- Holds down a resolver's stator in a servo motor after it has been turned to its angle. Three are spaced evenly, 15,000 a year.
- Datum: the resolver's shoulder, z = 0, and the resolver's axis.
- Resolver: shoulder from 24 to 26.2 mm radius; above it a neck of 24 mm radius.
- Housing: M3 thread at 31 mm radius. Beyond 33.25 mm radius its boss is level with the shoulder; nearer in, it stands 0.4 mm lower.
- A rubber cap of 26 mm radius hangs over the shoulder down to z = 3.
- Load: the arm's vibration. A slip of the resolver spoils the motor's commutation. The M3 screws get 0.35 N m.
- Up to 120 °C.

The housing is lower between shoulder and boss, so a flat strap can bridge the two and press at both ends. It needs no bend: it is blanked from 2.5 mm DC01 and zinc plated.

- The toe reaches in to 24.5 mm radius, 0.5 mm short of the neck, and bears on 1.7 mm of shoulder. The heel reaches out to 36.5 mm.
- At 0.35 N m the screw pulls with about 0.35 / (0.2 × 0.003) = 580 N, of which 580 × 2.25 / 7.05 = 185 N reach the toe when both ends bear on their inner edges.
- Three toes, with friction of 0.15 above and below the resolver at about 25 mm radius, hold 3 × 185 × 2 × 0.15 × 0.025 = 4 N m.
- The strap is 11 mm wide round a 3.4 mm hole.
- Its 2.5 mm thickness stays 0.5 mm under the cap.

CAD program (build123d, mm):

```python
"""Resolver clamp. A strap: its toe, at -x, bears on the resolver's shoulder, its heel on the boss.

The origin is on the screw's axis, level with the shoulder; the resolver's axis is at x = -31.
"""

from build123d import *

CLEARANCE_HOLE = {3: 3.4, 4: 4.5, 5: 5.5, 6: 6.6}
CLAMP_TOE, CLAMP_W, CLAMP_T = 6.5, 11, 2.5
SMALL_SCREW = 3

with BuildPart() as clamp:
    with BuildSketch():
        with Locations((-CLAMP_TOE, 0)):
            RectangleRounded(CLAMP_TOE + CLAMP_W / 2, CLAMP_W, CLAMP_T, align=(Align.MIN, Align.CENTER))
        Circle(CLEARANCE_HOLE[SMALL_SCREW] / 2, mode=Mode.SUBTRACT)
    extrude(amount=CLAMP_T)

result = clamp.part
```
